The lift cylinder of a bent boom pushes up into the hollow under its knee, and a pair of outer lugs holds the pin there; 60 a year. With the boom's chord level, the underside falls from its apex by 33.3° toward the foot and 28.7° toward the elbow, and the corner is rounded to 237 mm. The pin lies 135 mm below the apex and 21 mm toward the foot.

Its collar is 95.25 mm across and runs from 42 to 160 mm off the centre plane. A short inner web carries the collar's inner end. The boom's side walls stand 130 to 140 mm off the centre plane. The cylinder pushes with up to 339 kN and pulls with 169 kN, shared by both sides.

The push goes into a thin box, so the lug must hand it over gradually and close to a side wall. I make it long: 400 mm along the foot-side face and 540 mm along the other, measured from the apex. Its upper edge follows the rounded corner, so the fillet weld runs through without a gap.

The plate is 19 mm S355. That fits the collar's length with room to spare and lets the lug stand just inside the side wall, so the bottom plate hardly bends between them.

The lower edge is a shallow belly in large radii from 150 to 400 mm, with no sharp notch for fatigue to start at. About 50 mm of steel remains under the 95.65 mm hole, which matters when the cylinder pulls. Both ends run down to blunt 15 mm toes, which can be welded round. The outline is a flat laser cut, and the hole is bored for the collar.

CAD program (CadQuery, mm):

```python
"""Knee lug. The origin is the boom's foot pin, not the apex: x runs along the chord toward the elbow, and y up."""

import math
import cadquery as cq

T13 = 12.7
T19 = 19.05
BOSS_GAP = 0.2  # play a side of a boss, which is cold-drawn tube, in its bored hole
TOE = 15  # blunt end of a lug or gusset
COLLAR = 95.25
BOOM_CHORD = 4360
BOOM_END_R = 74
THROAT = (1985, 1215)
THROAT_R = 250
KNEE_PIN = (1965, 1065)


def step(p, length, way, left=0):
    c, s = math.cos(math.radians(way)), math.sin(math.radians(way))
    return (p[0] + length * c - left * s, p[1] + length * s + left * c)


def heading(p, q):
    return math.degrees(math.atan2(q[1] - p[1], q[0] - p[0]))


def crossing(p, way, q, other):
    return step(p, math.dist(p, q) * math.sin(math.radians(other - heading(p, q))) / math.sin(math.radians(other - way)), way)


FOOT_END = (0, 0)
TIP_END = (BOOM_CHORD, 0)
# headings of the boom's two lower faces, each tangent to the round end of the boom
IN_BOTTOM = heading(FOOT_END, THROAT) + math.degrees(math.asin(BOOM_END_R / math.dist(FOOT_END, THROAT)))
OUT_BOTTOM = heading(THROAT, TIP_END) - math.degrees(math.asin(BOOM_END_R / math.dist(THROAT, TIP_END)))


def boss_hole(boss):
    """Radius of the hole that a collar or hub is welded into. It is cut under size and bored; plates that share a boss are slid on it before they are welded."""
    return boss / 2 + BOSS_GAP


def lug(nodes, pin, collar):
    """A plate through corners (x, y) and rounded corners (x, y, r), bored for its collar."""
    part = (
        cq.Workplane("XY")
        .polyline([node[:2] for node in nodes])
        .close()
        .pushPoints([pin])
        .circle(boss_hole(collar))
        .extrude(T19)
    )
    for node in nodes:
        if len(node) > 2:
            x, y, r = node
            part = part.edges(cq.selectors.NearestToPointSelector((x, y, T19 / 2))).fillet(r)
    return part


def throat_lug(back, ahead, *belly):
    """A lug in the boom's throat, so far along each of its two faces."""
    faces = [(step(THROAT, 0, way, -T13), way) for way in (IN_BOTTOM, OUT_BOTTOM)]
    apex = crossing(*faces[0], *faces[1])
    heel, toe = step(apex, -back, IN_BOTTOM), step(apex, ahead, OUT_BOTTOM)
    return lug([step(heel, 0, IN_BOTTOM, -TOE), *belly, step(toe, 0, OUT_BOTTOM, -TOE), toe, (*apex, THROAT_R - T13), heel], KNEE_PIN, COLLAR)


result = throat_lug(400, 540, (1815, 1010, 150), (KNEE_PIN[0], 960, 150), (2130, 985, 300), (2290, 975, 400))
```
